This link hangs on a robot's shoulder drive and carries its elbow drive. Datum: shoulder axis, in both drives' output plane; x ahead, z up, y toward the drives, in mm.

Shoulder output: Ø182; M12 in clusters at 30°, 150° and 270° from x (radius 71 at 0° and ±16°, 51 at 0°); Ø10 dowel at z 66. Elbow output, axis at z 660: Ø135; M14 at x ±43, z 632, 660 and 688; Ø10 dowel at z 612. Peak torques: 2,690 and 1,029 N m. Both drives hold grease.

Buffers: the elbow's pair closes on a 24 thick striker, 113 from the elbow axis, 143° ahead of up, y 25. The turret's meets the rear flank at x -103, y -28, z 97. One sits on the arm: radius 145, 27°, y 17. Zeroing pins, Ø6: x 14, z 142, and in the middle of the striker's thickness, 110 from the elbow axis.

A 40 conduit climbs inside the link, under saddle clamps at z 98 and 594, each on two M5 64 apart. 300 a year.

The load hangs to one side and twists the link, so it should be a closed box. At 300 a year that is a sand casting. Ductile iron also takes the blows at the buffers. One core forms the hollow, and its prints stand in the two windows through which the screws are reached. The wall under the outer face's channel is 6.5 mm thick, the one opposite 7.5 mm.

Under the screws the floor is 24 mm thick. Friction carries the torque: 12 x 50 kN x 0.15 x 66 mm = 5,940 N m at the shoulder, and 6 x 70 x 0.15 x 48 = 3,020 at the elbow, both well over the peaks.

Both seats face the same way, so one set-up cuts them and the axes come out parallel. A shallow bore centres each drive. The dowel only clocks it, and therefore gets a slot. O-rings in grooves keep the grease in at the rim. The screw holes lie inside them, so flange sealant is laid round each hole.

Striker, buffer lug and heel are cast on. The conduit runs through the hollow, in at one window and out at the other. The channel down the outer face only saves iron: without it the wall there would be 16.5 mm thick.

The part in CadQuery (millimetres):

```python
"""Lower arm. The drives' output plane, the brief's y = 0, lies at y = -100 here; x and z are the brief's."""

import math
import cadquery as cq


def polar(radius, angle):
    return radius * math.cos(math.radians(angle)), radius * math.sin(math.radians(angle))


def grid(xs, ys):
    return [(x, y) for x in xs for y in ys]


def box(x0, x1, y0, y1, r):
    """The corner circles of a rectangle with round corners."""
    return [(x1 - r, y0 + r, r), (x1 - r, y1 - r, r), (x0 + r, y1 - r, r), (x0 + r, y0 + r, r)]


J2_X, J2_Z = 190, 520
ARM_L = 660  # J2 to J3
RANGES = {"J1": (-170, 170), "J2": (-60, 139), "J3": (-160, 80), "J4": (-360, 360), "J5": (-115, 115), "J6": (-450, 450)}
J2_REAR_STOP = RANGES["J2"][0] - 2
BUFFER_D, BUFFER_H = 28, 14
PITCH = {3: 0.5, 4: 0.7, 5: 0.8, 6: 1, 8: 1.25, 10: 1.5, 12: 1.75, 14: 2, 16: 2, 20: 2.5}
CLEAR = {3: 3.4, 4: 4.5, 5: 5.5, 6: 6.6, 8: 9, 10: 11, 12: 13.5, 14: 15.5, 16: 18, 20: 22}
SINK = {3: 6.5, 4: 8.5, 5: 9.5, 6: 11.5, 8: 14.5, 10: 17.5, 12: 19.5, 14: 24.5, 16: 28}
LEAD = 0.6  # lead-in chamfer of bores and spigots
FIT = 0.04  # a pilot's clearance, taken off the spigot
ZERO_D = 6
DOWEL_D, DOWEL_IN = 10, 12  # one in each cycloidal reducer's output face
DOWEL_SLACK = 1  # a dowel that only clocks stands in a slot, FIT wider than it, which reaches so far each way toward the fit that centres the piece
GROOVE_W = 4
GROOVE_H = 2.3
CHANNEL_W, CHANNEL_H = 6, 2  # from a grease port to the reducer's bore
DRAIN_D = 8
LUG_BUFFER = (56, -128)
LUG_SEAT_Z = 461
J2_ZERO = (14, 142)  # from the J2 axis: through the boss on the drum into the lower arm
BUMPER_TURN, BUMPER_R, BUMPER_Y = 27, 145, -83  # J2's forward buffer stands on a lug behind the lower arm, and meets a pad on the pedestal
ARM_Y = -100  # both carriers against the lower arm
J2 = dict(carrier=182, out_m=12, o_ring=170, ports=[(-42, -50), (78, 2)], dowel=(0, 66),
          out=[polar(r, a + b) for a in (30, 150, 270) for r, b in ((71, -16), (71, 0), (71, 16), (51, 0))])
J3 = dict(carrier=135, out_m=14, o_ring=122, ports=[(15, 48)], dowel=(0, -48), out=grid((-43, 43), (-28, 0, 28)))
HUB2_R, HUB3_R = 108, 87
ARM_SIDE = [(91, 160), (83, 350), (79, 530)]  # half width, height
ARM_FACE = [(-146, -112), (-160, 0), (-185, 145), (-185, 548), (-158, ARM_L), (-148, ARM_L + 90)]  # y, height
FLOOR_Y, CHANNEL_Y, ARM_WALL = -124, -175, 7.5
WINDOW2 = [(0, 0, 95), (30, 121, 16), (-30, 121, 16)]
WINDOW3 = [(0, ARM_L, 72), (-29, 564, 12), (29, 564, 12)]
PADS, PAD_D = [(-61, 167), (61, 167), (-52, 536), (52, 536)], 32
CLAMP_Z, CLAMP_PITCH = (98, 594), 64
GREASE_PORTS = J2["ports"] + [(x, ARM_L + z) for x, z in J3["ports"]]
ARM_DRAINS = grid((-13, 13), (114, 574))  # behind the conduit
HEEL_W, HEEL_RUN = 16, 30  # half width and run-out of the heel on the rear flank, which comes down flat on J2's rear buffer
STRIKER_TURN, STRIKER_R, STRIKER_T, STRIKER_Y = 143, 113, 24, -60  # the lug on the far face that J3's buffers meet
J3_ZERO_R = 110


def near(y, z=0, turn=0):
    """A plane that faces -y, turned about the y axis."""
    c, s = polar(1, turn)
    return cq.Plane((0, y, z), (c, 0, -s), (0, -1, 0))


BUMPER = near(0, turn=BUMPER_TURN)
BUMPER_SEAT = cq.Plane(BUMPER.toWorldCoords((-BUFFER_H, BUMPER_R, -BUMPER_Y)), BUMPER.yDir, BUMPER.xDir - BUMPER.zDir * (1 / 40))  # leans with the lug's draft
HEEL = near(0, turn=-J2_REAR_STOP)  # level at the rear stop
HEEL_X, HEEL_Z = LUG_BUFFER[0] - J2_X, LUG_SEAT_Z + BUFFER_H - J2_Z  # the middle of the buffer's top, from the J2 axis
STRIKER = near(0, ARM_L, STRIKER_TURN)
MIDDLE = [(0, 0)]


def band(circles, inset=0):
    """The outline of a band drawn tight round circles (x, y, r), listed anticlockwise."""
    if len(circles) == 1:
        x, y, r = circles[0]
        return cq.Wire.makeCircle(r - inset, cq.Vector(x, y, 0), cq.Vector(0, 0, 1))
    pairs = list(zip(circles, [*circles[1:], circles[0]]))
    ways = [math.degrees(math.atan2(b[1] - a[1], b[0] - a[0]) - math.acos((a[2] - b[2]) / math.dist(a[:2], b[:2]))) for a, b in pairs]

    def on(c, way):
        return cq.Vector(*c[:2]) + cq.Vector(*polar(c[2] - inset, way))

    edges = []
    for (a, b), before, after in zip(pairs, [ways[-1], *ways], ways):
        edges.append(cq.Edge.makeThreePointArc(on(a, before), on(a, before + (after - before) % 360 / 2), on(a, after)))
        edges.append(cq.Edge.makeLine(on(a, after), on(b, after)))
    return cq.Wire.assembleEdges(edges)


def loft(plane, sections):
    """A ruled loft through (height, outline) sections."""
    wires = [outline.moved(cq.Location(plane) * cq.Location((0, 0, z))) for z, outline in sections]
    return cq.Workplane(obj=cq.Solid.makeLoft(wires, True))


def pad(plane, circles, *levels):
    """A boss or pocket with that outline between levels, each (height, inset for draft)."""
    return loft(plane, [(z, band(circles, inset)) for z, inset in levels])


def turned(profile, plane, points=MIDDLE):
    """A profile of (radius, height) revolved about the plane's normal at each point."""
    solid = cq.Workplane("XZ").polyline(profile).close().revolve(360, (0, 0, 0), (0, 1, 0)).val()
    return cq.Workplane(plane).pushPoints(points).eachpoint(lambda loc: solid.moved(loc), True)


def tap_drill(m):
    return round(m - PITCH[m], 1)


def tapped(plane, points, m, depth, above=1):
    """Blind threads, drilled three pitches deeper."""
    core, end = tap_drill(m) / 2, depth + 3 * PITCH[m]
    return turned([(0, above), (m / 2, above), (m / 2, -depth), (core, -depth), (core, -end), (0, -end - core * math.tan(math.radians(20)))], plane, points)


def arm_outline(inset):
    low, high = 14, -9  # where the sides leave the hubs
    a = cq.Vector(*polar(HUB2_R - inset, low))
    b = cq.Vector(0, ARM_L) + cq.Vector(*polar(HUB3_R - inset, high))
    side = cq.Edge.makeSpline(
        [a, *(cq.Vector(w - inset, z) for w, z in ARM_SIDE), b],
        [cq.Vector(*polar(1, low + 90)), cq.Vector(*polar(1, high + 90))],
    )
    return cq.Wire.assembleEdges([
        side,
        cq.Edge.makeThreePointArc(b, cq.Vector(0, ARM_L + HUB3_R - inset), cq.Vector(-b.x, b.y)),
        side.mirror("YZ"),
        cq.Edge.makeThreePointArc(cq.Vector(-a.x, a.y), cq.Vector(0, inset - HUB2_R), a),
    ])


def arm_between(*levels):
    return loft(near(0), [(-y, arm_outline(inset)) for y, inset in levels])


def outer_rim(e):
    """The edges between the arm's sides and its near face."""
    middle = e.positionAt(0.5)
    return all(v.Y < -140 for v in e.Vertices()) and abs(middle.x) + abs(middle.z - 330) / 5 > 70 and e.geomType() != "LINE"


# full in the middle, falling away toward both hubs
side = (
    cq.Workplane("YZ")
    .moveTo(*ARM_FACE[0])
    .spline(ARM_FACE[1:3], tangents=[(-0.1, 1), (0, 1)], includeCurrent=True)
    .lineTo(*ARM_FACE[3])
    .spline(ARM_FACE[4:], tangents=[(0, 1), (0.08, 1)], includeCurrent=True)
    .lineTo(-50, ARM_FACE[-1][1])
    .lineTo(-50, ARM_FACE[0][1])
    .close()
    .extrude(150)
    .mirror("YZ", union=True)
)
arm = arm_between((ARM_Y - 6, 0), (-190, 2.4)).intersect(side)
arm = arm.edges().filter(outer_rim).fillet(9)
arm = arm.union(arm_between((ARM_Y - 6, 0), (ARM_Y - 1, 5)))
for z, unit in ((0, J2), (ARM_L, J3)):
    arm = arm.union(pad(near(0, z), [(0, 0, unit["carrier"] / 2 + 9)], (2 - ARM_Y, 0), (-4 - ARM_Y, 6 / 15)))
arm = arm.union(pad(STRIKER, box(-STRIKER_T / 2, STRIKER_T / 2, STRIKER_R - 14, STRIKER_R + 15, 4), (6 - ARM_Y, -0.6), (-STRIKER_Y, 0.4)))
arm = arm.union(pad(BUMPER, box(-BUFFER_H - STRIKER_T, -BUFFER_H, BUMPER_R - 16, BUMPER_R + 16, 2), (24 - BUMPER_Y, -0.6), (-16 - BUMPER_Y, 0.4)))
heel = [(HEEL_X - BUFFER_D / 2, HEEL_Z + 3, 3), (HEEL_X + HEEL_RUN, HEEL_Z + 3, 3), (HEEL_X - BUFFER_D / 2 - 6, HEEL_Z + HEEL_RUN, 3)]
arm = arm.union(pad(HEEL, heel, (6 - ARM_Y, -0.4), (HEEL_W - LUG_BUFFER[1], 0.3)).faces("<Y").edges().fillet(2))

# the channel down the face
arm = arm.cut(loft(cq.Plane.XY(), [
    (z, band([(w - 20, y - 9, 9), (20 - w, y - 9, 9), (-w - 4, -200, 9), (w + 4, -200, 9)]))
    for z, w, y in ((164, 46, -186), (172, 50, -179), (186, 52, CHANNEL_Y), (440, 47, CHANNEL_Y), (522, 47, -186))
]))
arm = arm.union(turned([(0, 180), (PAD_D / 2 + 0.5, 180), (PAD_D / 2, 187), (PAD_D / 2 - 1.5, 188.5), (0, 188.5)], near(0), PADS))
for window in (WINDOW2, WINDOW3):
    arm = arm.cut(pad(near(0), window, (-FLOOR_Y + 1.5, 5), (-FLOOR_Y + 5, 1.5), (195, -1)))
# the tunnel inside
arm = arm.cut(loft(cq.Plane.XY(), [
    (z, band(box(ARM_WALL - w, w - ARM_WALL, CHANNEL_Y + ARM_WALL - 1, ARM_Y - 1 - ARM_WALL, 10)))
    for z, w in ((122, 48), (152, 88), (350, 81), (535, 77), (564, 46))
]))

for z, unit in ((0, J2), (ARM_L, J3)):
    # the carrier's seat with its lead-in
    r = unit["carrier"] / 2
    arm = arm.cut(turned([(0, 0), (r + LEAD, 0), (r, LEAD), (r, 4), (0, 4)], near(ARM_Y + 4, z)))
    # face O-ring
    bore = unit["o_ring"]
    arm = arm.cut(cq.Workplane(near(ARM_Y, z)).circle(bore / 2 + GROOVE_W).circle(bore / 2).extrude(GROOVE_H))
    # grease channels from the ports in to radius 12
    for port in unit["ports"]:
        reach, heading = math.hypot(*port), math.degrees(math.atan2(port[1], port[0]))
        arm = arm.cut(
            cq.Workplane(near(ARM_Y, z))
            .moveTo(*polar((reach + 12) / 2, heading))
            .slot2D(reach - 12 + CHANNEL_W, CHANNEL_W, heading)
            .extrude(CHANNEL_H)
        )
    # the dowel's slot, toward the axis
    arm = arm.cut(
        cq.Workplane(near(ARM_Y, z))
        .moveTo(*unit["dowel"])
        .slot2D(2 * DOWEL_SLACK + DOWEL_D + FIT, DOWEL_D + FIT, 90)
        .extrude(DOWEL_IN)
    )
    # counterbored clearance holes
    m = unit["out_m"]
    arm = (
        arm.copyWorkplane(cq.Workplane(near(FLOOR_Y - 1.5, z)))
        .pushPoints(unit["out"])
        .cboreHole(CLEAR[m], SINK[m], 1.5, 27)
    )

arm = arm.cut(cq.Workplane(near(ARM_Y)).moveTo(*J2_ZERO).circle(ZERO_D / 2).extrude(12))
arm = arm.cut(cq.Workplane(STRIKER).workplane(offset=-STRIKER_Y).moveTo(0, J3_ZERO_R).circle(ZERO_D / 2).extrude(14))
arm = arm.cut(tapped(BUMPER_SEAT, MIDDLE, 6, 11))
floor = near(FLOOR_Y - 1.5)
arm = arm.copyWorkplane(cq.Workplane(floor)).pushPoints(GREASE_PORTS).hole(8, 27)
arm = arm.copyWorkplane(cq.Workplane(floor)).pushPoints(ARM_DRAINS).hole(DRAIN_D, 27)
arm = arm.cut(tapped(floor, grid((-CLAMP_PITCH / 2, CLAMP_PITCH / 2), CLAMP_Z), 5, 10))

result = arm
```
